Design the second half of a toy gearbox housing, 200,000 a year. The datum is the output axis at the flat joint, x toward the motor and z up. This half lies on the -y side.

The motor's front face is at x = 32.5 and its axis at z = -3. It is 25 mm long, 20.1 mm high and 15.1 mm across, with round bosses of 6.15 mm in front and 10 mm behind. The output gear, 20 mm across, has a 5.3 mm journal that ends 8.95 mm from the joint. Two fixed 2 mm pins at (25.25, 4.5) and (14.45, -1.26) stand 8 mm out of the joint, and their gears, 11 and 18 mm across, end at 6.5 mm. A 6 mm worm sits on the motor's shaft from x = 22 to 30.

The other half offers 1.9 mm holes, 2.8 mm deep, at (-11, -10.6) and (18.8, 9.3), and pilot holes for 2.2 × 13 tapping screws at (-13.7, 0) and (26, -9.4). The closed box drops onto two ribs at z = -13 in a channel, 9.15 mm from joint to wall at the bottom and 9.4 mm at z = 6, with a 4.2 mm wide slot at x = 15 that ends at that height. Tooth forces stay under 5 N.

The lid has to find two pins, a journal and a motor at once, so its order of engagement matters. Two dowels reach 2.5 mm past the joint. The pins and the journal enter the lid only over the last 1.3 mm, when the dowels have already lined it up.

It is moulded in ABS with a 1.3 mm side wall, from 7.65 to 8.95 mm off the joint. The journal runs in a 5.5 mm hole in that wall. The bosses round the pins stop at 6.7 mm and leave the gears 0.2 mm of play on this side. Half-round cradles hold both bosses of the motor.

The screws seat 6.3 mm from the joint, which leaves 6.7 mm of thread for the other half. Their heads lie sunk in wells, so nothing scrapes the channel.

Outside, a barb with a 3 mm ramp stands 1.2 mm proud. It catches the end of the slot by about 0.75 mm and holds the box down.

CAD program (CadQuery, mm):

```python
"""Gearbox lid."""

import math
import cadquery as cq

PLAY = 0.2  # running play of moulded pivots
SLIP = 0.1  # play of seats that do not run
LEAD_IN = 0.3
DRAFT = 0.7
SHUT_OFF = 3  # taper of the faces where steel shuts on steel
HUB_HOLE = 5.5
BOX_MODULE = 0.5
WHEEL_Z, WHEEL_PINION_Z, MIDDLE_Z, MIDDLE_PINION_Z, OUTPUT_Z = 20, 15, 34, 20, 38
WORM_PITCH_D = 5
MIDDLE_ANGLE = -5
GEAR_PIN_D, GEAR_PIN_L = 2, 16  # ISO 2338
GEAR_HUB_D, GEAR_END = 4.4, 6.5
MOTOR_X, MOTOR_Z = 32.5, -3
MOTOR_D = 20.1
MOTOR_L = 25
MOTOR_BOSS, MOTOR_REAR_BOSS = (6.15, 1.7), (10, 2.3)
BOX_WALL, BOX_IN = 1.3, 7.65
BOX_REAR, BOX_BOTTOM, BOX_TOP, BOX_CORNER_R = -17.2, -13, 11.7, 2.5
BAY_END, NOSE_H = 48, 15
BOX_SCREWS = [(-13.7, 0), (26, -9.4)]  # the front boss clears the worm by 1 mm
SCREW_D = 2.2
SCREW_SEAT = 6.3
SCREW_WELL = 4.6
SCREW_BOSS = 5
SCREW_WELL_BOSS = 6.8
DOWELS = [(-11, -10.6), (18.8, 9.3)]
DOWEL_D, DOWEL_L, DOWEL_BOSS = 1.8, 2.5, 3.8
CLIP_X, CLIP_Z, CLIP_W, CLIP_H, CLIP_L = 15, 6, 4, 1.2, 3  # barb that snaps into the slot in the channel's wall
CLIP_PAD_H, CLIP_PAD_L = 0.4, 2  # pad above it, which takes up the side play
BOX_OUT = BOX_IN + BOX_WALL
BULKHEAD_X = MOTOR_X - BOX_WALL
BAY_HALF = (MOTOR_D + PLAY) / 2
MIDDLE_REACH = BOX_MODULE * (MIDDLE_PINION_Z + OUTPUT_Z) / 2
MIDDLE_AT = (MIDDLE_REACH * math.cos(math.radians(MIDDLE_ANGLE)), MIDDLE_REACH * math.sin(math.radians(MIDDLE_ANGLE)))
WHEEL_HEIGHT = MOTOR_Z + (WORM_PITCH_D + BOX_MODULE * WHEEL_Z) / 2
WHEEL_AT = (MIDDLE_AT[0] + math.sqrt((BOX_MODULE * (WHEEL_PINION_Z + MIDDLE_Z) / 2) ** 2 - (WHEEL_HEIGHT - MIDDLE_AT[1]) ** 2), WHEEL_HEIGHT)
GEAR_PINS = [WHEEL_AT, MIDDLE_AT]


def slope(degrees):
    return math.tan(math.radians(degrees))


def turned(at, *points):
    """A solid of revolution at (x, z) on the joint, through (radius, depth) points; depth runs towards -y."""
    x, z = at
    return (
        cq.Workplane("XY")
        .polyline([(radius, -depth) for radius, depth in points])
        .close()
        .revolve(360, (0, 0, 0), (0, 1, 0))
        .translate((x, 0, z))
    )


def boss(at, d, root, tip):
    """A drafted round boss, d across at its root."""
    return turned(at, (0, root), (d / 2, root), (d / 2 - abs(tip - root) * slope(DRAFT), tip), (0, tip))


def pin(at, d, root, tip):
    """A straight pin with a lead-in at its tip."""
    lead = math.copysign(LEAD_IN, tip - root)
    return turned(at, (0, root), (d / 2, root), (d / 2, tip - lead), (d / 2 - LEAD_IN, tip), (0, tip))


def socket(at, d, mouth, floor):
    """A straight hole with a lead-in at its mouth."""
    lead = math.copysign(LEAD_IN, floor - mouth)
    return turned(at, (0, mouth), (d / 2 + LEAD_IN, mouth), (d / 2, mouth + lead), (d / 2, floor), (0, floor))


def block(x0, x1, z0, z1, depth, taper=DRAFT):
    """A block that narrows from the joint to its depth."""
    return (
        cq.Workplane("XZ", origin=((x0 + x1) / 2, 0, (z0 + z1) / 2))
        .rect(x1 - x0, z1 - z0)
        .extrude(depth, taper=taper)
    )


def box_skin():
    """The outside of the housing half."""
    bay, nose = BAY_HALF + BOX_WALL, MOTOR_X + MOTOR_L + 0.1 + BOX_WALL
    outline = (
        cq.Sketch()
        .rect(MOTOR_X - BOX_REAR, BOX_TOP - BOX_BOTTOM)
        .vertices("<X")
        .fillet(BOX_CORNER_R)
        .reset()
    )
    return (
        cq.Workplane("XZ", origin=((BOX_REAR + MOTOR_X) / 2, 0, (BOX_BOTTOM + BOX_TOP) / 2))
        .placeSketch(outline)
        .extrude(BOX_OUT, taper=DRAFT)
        .union(block(BULKHEAD_X, BAY_END, MOTOR_Z - bay, MOTOR_Z + bay, BOX_OUT, SHUT_OFF))
        .union(block(BULKHEAD_X, nose, MOTOR_Z - NOSE_H / 2, MOTOR_Z + NOSE_H / 2, BOX_OUT, SHUT_OFF))
    )


def box_half():
    """Gear room, motor bay, bearing holes, bosses and barb of the half."""
    half = (
        box_skin()
        .cut(block(BOX_REAR + BOX_WALL, BULKHEAD_X, BOX_BOTTOM + BOX_WALL, BOX_TOP - BOX_WALL, BOX_IN))
        .cut(block(MOTOR_X - 0.1, MOTOR_X + MOTOR_L + 0.1, MOTOR_Z - BAY_HALF, MOTOR_Z + BAY_HALF, BOX_IN))
    )
    for d, x in ((MOTOR_BOSS[0] + 0.05, MOTOR_X), (MOTOR_REAR_BOSS[0] + 0.1, MOTOR_X + MOTOR_L)):
        half = half.cut(cq.Workplane("YZ", origin=(x, 0, MOTOR_Z)).circle(d / 2).extrude(2, both=True))
    half = half.cut(socket((0, 0), HUB_HOLE, BOX_IN, BOX_OUT))
    for points, d in ((BOX_SCREWS, SCREW_BOSS), (DOWELS, DOWEL_BOSS)):
        for at in points:
            half = half.union(boss(at, d, BOX_IN, 0))
    wall, pad, crest = (-(BOX_OUT + height) for height in (0, CLIP_PAD_H, CLIP_H))
    barb = (
        cq.Workplane("YZ", origin=(CLIP_X, 0, 0))
        .polyline([
            (wall, CLIP_Z + CLIP_PAD_L),
            (pad, CLIP_Z + CLIP_PAD_L),
            (pad, CLIP_Z),
            (crest, CLIP_Z),
            (crest, CLIP_Z - LEAD_IN),
            (wall, CLIP_Z - CLIP_L),
        ])
        .close()
        .extrude(CLIP_W / 2, both=True)
    )
    return half.union(barb)


def make_gearbox_lid():
    """The -y half, with wells for the screw heads. Its two dowels enter the base before pins and journal enter it."""
    lid = box_half()
    for at in GEAR_PINS:
        lid = lid.union(boss(at, GEAR_HUB_D, BOX_IN, GEAR_END + PLAY))
        lid = lid.cut(socket(at, GEAR_PIN_D + SLIP, GEAR_END + PLAY, GEAR_PIN_L / 2 + SLIP))
    for at in DOWELS:
        lid = lid.union(pin(at, DOWEL_D, 0, -DOWEL_L))
    for at in BOX_SCREWS:
        lid = lid.union(boss(at, SCREW_WELL_BOSS, BOX_IN, SCREW_SEAT - BOX_WALL))
        lid = lid.cut(boss(at, SCREW_WELL, BOX_OUT, SCREW_SEAT))
        lid = lid.cut(socket(at, SCREW_D + PLAY, SCREW_SEAT, 0))
    return lid


result = make_gearbox_lid()
```
